A desktop robot arm turns on a ring of loose balls. This plate lies on the balls and joins the servo below to the arm above. Datum: the turning axis, with z = 0 at the plate's underside (mm).

- 32 steel balls of 8 mm roll on the underside, on an 84 mm circle, each with up to 10 N.
- A servo horn bears on the underside. It has four M3 threads on a 14 mm circle, at 0°, 90°, 180° and 270°, screwed from above.
- The horn's centre screw, head 5.6 across, is driven from above through the plate.
- The arm's foot is held by six M3 x 8 screws from above, at (24, 5.6), (24, -4.4), (±16.5, -7) and (±8.25, -15.25). They pass 5 mm of other parts first. Nuts can't be reached.
- The plate turns in a well 92.6 across.
- 1.4 N m about the axis, 1.3 N m tipping.
- Indoors, greased; 1,000 a year.

The underside is a rolling track and the top is a threaded flange, so I want one flat plate in a metal harder than aluminium. Mild steel, laser cut, does both. At under 10 N a ball it needs no hardening. Zinc plating keeps rust off.

The six screws have no room for nuts, so their holes are tapped. A thickness of 3 mm gives one screw diameter of thread, and an M3 x 8 screw that passes 5 mm of other parts ends flush with the underside.

The outermost tapped hole lies 24.6 mm from the axis, well inside the 42 mm track, so no ball crosses a hole. The plate is 91 mm across. That carries it 3.5 mm past the track and leaves 0.8 mm to the wall of the well.

The 6.5 mm bore lets the 5.6 mm head of the centre screw pass down to the horn. Four 3.2 mm holes take the horn's own screws.

The part in OpenSCAD (millimetres):

```openscad
// Hub. The upper race, one screw's diameter thick for the threads of the six screws that hold the cradle, the arm's foot. Unhardened as in a lazy susan: a ball carries under 10 N.

$fn = 96;
eps = 0.01;

EAR_PITCH_X = 48;
SMALL_PCD = 14;
STANDOFF_L = 4;
M3_CLEAR = 3.2;
FLANGE_T = 0.9;
SHEET = 2;
PCD = 16.5;
U_WIDTH = 56;
END_HOLE_Y = [8.5, 18.5];
LEG = U_WIDTH / 2 - SHEET;  // from the arm's middle plane to the inside of its U-shaped bracket's leg
PATTERN_Y = LEG - FLANGE_T - STANDOFF_L;
ARM_Y = -7;  // the arm's middle plane, off the pan axis
HUB_D = 91;
HUB_T = 3;
HUB_BORE = 6.5;
CRADLE_BOLTS = [
    for (y = END_HOLE_Y) [-EAR_PITCH_X / 2, y],
    [-PCD, PATTERN_Y],
    [PCD, PATTERN_Y],
    [-PCD / 2, PATTERN_Y + PCD / 2],
    [PCD / 2, PATTERN_Y + PCD / 2]
];
CRADLE_FEET = [for (p = CRADLE_BOLTS) [-p[0], ARM_Y + PATTERN_Y - p[1]]];

// With the 14 mm circle of the aluminium horn.
module hub_outline() {
    difference() {
        circle(d = HUB_D, $fn = 360);
        circle(d = HUB_BORE);
        for (a = [0:90:270])
            rotate(a) translate([SMALL_PCD / 2, 0]) circle(d = M3_CLEAR);
    }
}

module hub() {
    difference() {
        linear_extrude(HUB_T) hub_outline();
        for (p = CRADLE_FEET)
            translate([p[0], p[1], -eps]) cylinder(r = 1.5, h = HUB_T + 2 * eps);
    }
}

hub();
```
